- Purpose: holds the fixed ring of a robot's wrist gear to the forearm, carries the gear's input bearing and closes its grease room.
- Datum: forearm's side face, on the gear's axis; heights outward.
- Forearm: Ø91 bore, eight M3 threads on Ø98 from 22.5°, two 4 mm dowels on Ø99 at 90° and 270°, held to 0.02 in position, standing 5 mm out.
- Gear ring: Ø70 with a 52 mm bore, its end level with the face, sixteen M3 threads on Ø62, O-ring 54 × 1.5 in that end.
- Input bearing: sealed, 15 × 28 × 7, from height 0 to 7.
- A belt pulley with a 42 mm rim turns from height 10.5.
- Grease plugs: M5, 4 mm of thread, sealed under a head 8 mm across and 2.5 high.
- Torque from ring to forearm: 107 N m peak. The joint with the forearm must hold it even if its screws slip.
- Grease must be filled and let out from outside.
- 600 a year, under a closed cover.

Pilot, gear seat and bearing seat must share one axis, so the plate is turned. Aluminium is enough: two dowels at 49.5 mm radius take 107 / 0.099 = 1,080 N each, about 54 MPa on 5 mm of plate.

A 3 mm spigot fits the forearm's 91 mm bore, and a 70 mm recess in it centres the gear ring. The flange is 106 mm across and 6 thick.

The bearing is 7 mm wide, so a 38 mm boss rises to 9 mm and closes over it with a 2 mm lip. That stays 1.5 mm below the pulley.

The dowels enter together with the pilot. Their holes therefore have 0.06 mm of play and are held to 0.02 in position. The forearm's dowels stray within 0.02 as well, so the two spacings can differ by 0.04 mm, and a dowel to m6 is up to 0.012 mm over size. That asks for 4.052 mm, which a 4.02 mm hole would miss by 0.03, so the holes are 4.06 mm. Two M4 threads on opposite sides, on a 47 mm circle, serve as grease inlet and outlet. The brief's M5 plugs couldn't come out while the pulley is on: their heads would reach 1.5 mm under its rim and could rise only 2 mm, half the length of their thread. In their place, two headless M4 × 5 screws with a sealing coat are asked of the wrist's designer. Set flush with the flange, they end 1 mm inside the plate and stay out of the gear. Such a screw, or a 4 mm grease nozzle, passes the rim with 0.5 mm to spare.

CAD program (CadQuery, mm):

```python
"""J5 bearing plate."""

import cadquery as cq

LEAD_IN = 0.5
PLAY = 0.04
PRESS = 0.02
CLEARANCE = {3: 3.4}
GREASE_SCREW = 4  # headless, so that it passes the pulley's rim
DOWEL_PLAY = 0.06  # both parts' position zones of 0.02, and 0.012 for a dowel to m6

J5_SPLINE = 70
J5_SPLINE_CIRCLE = 62
J5_BORE = 91
J5_PLATE_D = 106
J5_PLATE_T = 6
J5_PLATE_CIRCLE = 98
J5_DOWEL_CIRCLE = 99
J5_PLATE_TOP = J5_PLATE_T + 3

pilot = J5_BORE / 2 - PLAY / 2
seat = (28 - PRESS) / 2

plate = (
    cq.Workplane("XZ")
    .polyline([
        (0, -3),
        (pilot - LEAD_IN, -3),
        (pilot, LEAD_IN - 3),
        (pilot, 0),
        (J5_PLATE_D / 2, 0),
        (J5_PLATE_D / 2, J5_PLATE_T),
        (19, J5_PLATE_T),
        (19, J5_PLATE_TOP),
        (0, J5_PLATE_TOP),
    ])
    .close()
    .revolve(360, (0, 0), (0, 1))
)

# Stepped bores, each step with its lead-in.
bore = (
    cq.Workplane("XZ")
    .polyline([
        (0, -3),
        (J5_SPLINE / 2 + LEAD_IN, -3),
        (J5_SPLINE / 2, LEAD_IN - 3),
        (J5_SPLINE / 2, 0),
        (seat + LEAD_IN, 0),
        (seat, LEAD_IN),
        (seat, 7),
        (12 + LEAD_IN, 7),
        (12, 7 + LEAD_IN),
        (12, J5_PLATE_TOP),
        (0, J5_PLATE_TOP),
    ])
    .close()
    .revolve(360, (0, 0), (0, 1))
)

result = (
    plate.cut(bore)
    .copyWorkplane(cq.Workplane("XY", origin=(0, 0, J5_PLATE_T)))
    .polarArray(J5_PLATE_CIRCLE / 2, 22.5, 360, 8)
    .hole(CLEARANCE[3])
    .polarArray(J5_SPLINE_CIRCLE / 2, 0, 360, 16)
    .hole(CLEARANCE[3])
    .polarArray(47 / 2, 360 / 32, 360, 2)
    .hole(GREASE_SCREW)  # grease inlet and outlet
    .polarArray(J5_DOWEL_CIRCLE / 2, 90, 360, 2)
    .hole(4 + DOWEL_PLAY)  # two dowels beside a pilot need play
)
```
